Five cords close the digits of a prosthetic hand, and a fitter sets the length of each by a screw. This block guides the five pins to which the cords are tied. Datum: the middle of its front edge, on the forearm piece's deck.

- Deck: a dovetail groove 19 mm wide at its mouth, 3 deep, with 60 degree flanks. It is closed at the block's front and open for 52 mm behind it. The block slides in from the rear; a clip needs the last 19 mm.
- Pins: 5.4 mm square and 33.5 long, with a 24.5 mm deep screw hole from the rear. Each must move 11 mm and not turn.
- Screws: M3 × 30, heads 5.6 mm across, turned from behind.
- Pull: up to 40 N forward on one cord, 80 N in all.
- Width: 40 mm at most, to stay under a sleeve.
- Quantity: 12 a year.

The screw heads set the spacing. At a pitch of 6.6 mm, five 5.6 mm heads clear each other by 1 mm, and the whole block is 35 mm wide. The guideways are 5.7 mm square, so the pins slide but can't turn, with 0.9 mm walls between them.

The length is the 33 mm that the clip leaves. A 7 mm rear wall takes the heads' pull and lets 23 mm of screw into the pin. That is less than the pin's 24.5 mm hole, so a pin meets the wall before its screw bottoms. The guideways are 26 mm deep: with a pin 15 mm inside, 11 mm of draw remains.

Below is a dovetail tongue, 0.15 mm smaller than its groove on flanks and floor, with blunt toes. It runs the whole length, and its front end carries the 80 N.

The block is printed in PLA on its rear wall, so that guideways and tongue stand upright.

The model, in OpenSCAD:

```openscad
// Tensioner block. Origin: the middle of its front edge on the deck.

$fn = 96;

FIT = 0.15;  // a side, round the pins and the tongue
DOVETAIL_W = 19;
DOVETAIL_H = 3;
DOVETAIL_ANGLE = 60;
BLOCK_L = 33;
BLOCK_W = 35;
BLOCK_H = 8.2;
BLOCK_WALL = 7;  // a pin meets the rear wall before its screw bottoms
BLOCK_R = 1.2;
DRAW_W = 5.4;
DRAW_PITCH = 6.6;
M3_CLEAR = 3.4;
DRAW_Y = [for (k = [0:4]) (k - 2) * DRAW_PITCH];
eps = 0.01;

// The dovetail's section, with its mouth at y = 0. Play comes off the flanks and floor of what slides, and its toes are blunt.
module dovetail(play = FIT) {
    neck = DOVETAIL_W / 2 - play;
    depth = DOVETAIL_H - play;
    flank = depth - 4 * play;
    toe = neck + flank / tan(DOVETAIL_ANGLE);
    polygon([
        [-neck, eps], [-neck, 0], [-toe, -flank], [-toe, -depth],
        [toe, -depth], [toe, -flank], [neck, 0], [neck, eps]
    ]);
}

module section() {
    offset(r = BLOCK_R) offset(delta = -BLOCK_R)
        translate([-BLOCK_W / 2, 0]) square([BLOCK_W, BLOCK_H]);
    dovetail();
}

// A pin's channel, open at the front, and its screw's hole through the rear wall.
module draw() {
    side = DRAW_W + 2 * FIT;
    translate([BLOCK_WALL - BLOCK_L, -side / 2, -side / 2])
        cube([BLOCK_L - BLOCK_WALL + eps, side, side]);
    translate([-BLOCK_L - eps, 0, 0])
        rotate([0, 90, 0]) cylinder(d = M3_CLEAR, h = BLOCK_L + 2 * eps);
}

difference() {
    translate([-BLOCK_L, 0, 0])
        rotate([90, 0, 90]) linear_extrude(BLOCK_L) section();
    for (y = DRAW_Y)
        translate([0, y, BLOCK_H / 2]) draw();
}
```
